In a wide wardrobe bay the back consists of two thin sheets, side by side. This part covers and aligns their joint. Heights are from the floor panel's upper face.

1. The sheets are 3 mm thick with a 4 mm gap between their edges.
2. The floor and top panels leave 2,026 mm of height.
3. One shelf, centred at 491 mm, has its rear edge 1.2 mm in front of the sheets and takes a 3 mm screw there. Two higher shelves touch the sheets and have notches 15 mm wide and 1.2 mm deep.
4. It carries no shelf load.
5. It is pushed on by hand during assembly and is seen from inside, beside beige sheets.
6. Two per wardrobe, 1,200 a year.

An H section grips both sheets without any fastening along the joint. Extruded PVC suits it: the strip carries no load, the colour goes right through, and a length only has to be sawn and drilled.

Each groove is 3.4 mm wide, so a 3 mm sheet slides in by hand. The strip is 14 mm wide. With a 4 mm gap between the sheets it overlaps each by 5 mm, and the 1 mm web leaves 1.5 mm of side play to either edge. All walls are 1 mm, which helps the extrusion to cool evenly.

The front flange stands 1.2 mm ahead of the sheets when they are centred in the grooves, so it meets the lower shelf and fits the notches in the others. At 2,025 mm long it has 1 mm of end play. One 3.4 mm hole, 491 mm up, takes the screw that keeps it in place.

The model, in CadQuery:

```python
"""Joining strip."""

import cadquery as cq

T = 18
HEIGHT = 2130
GLIDE_H = 4
PLINTH_H = 62
BOTTOM_Z = GLIDE_H + PLINTH_H + T
CUBBY_Z = 584
TOP_Z = HEIGHT - 2
STRIP_W, STRIP_WALL, STRIP_GAP, STRIP_L = 14, 1, 3.4, TOP_Z - T - BOTTOM_Z - 1
STRIP_HOLE = 3.4
STRIP_Z = CUBBY_Z - T / 2                           # its one screw: the top shelf must not lean on the strip

plate_y = (STRIP_GAP + STRIP_WALL) / 2
web = cq.Workplane("XY").rect(STRIP_WALL, STRIP_GAP).extrude(STRIP_L)

result = (
    cq.Workplane("XY")
    .pushPoints([(0, -plate_y), (0, plate_y)])
    .rect(STRIP_W, STRIP_WALL)
    .extrude(STRIP_L)
    .union(web)
    .faces(">Y")
    .workplane(origin=(0, 0, STRIP_Z - BOTTOM_Z))
    .hole(STRIP_HOLE)
)
```
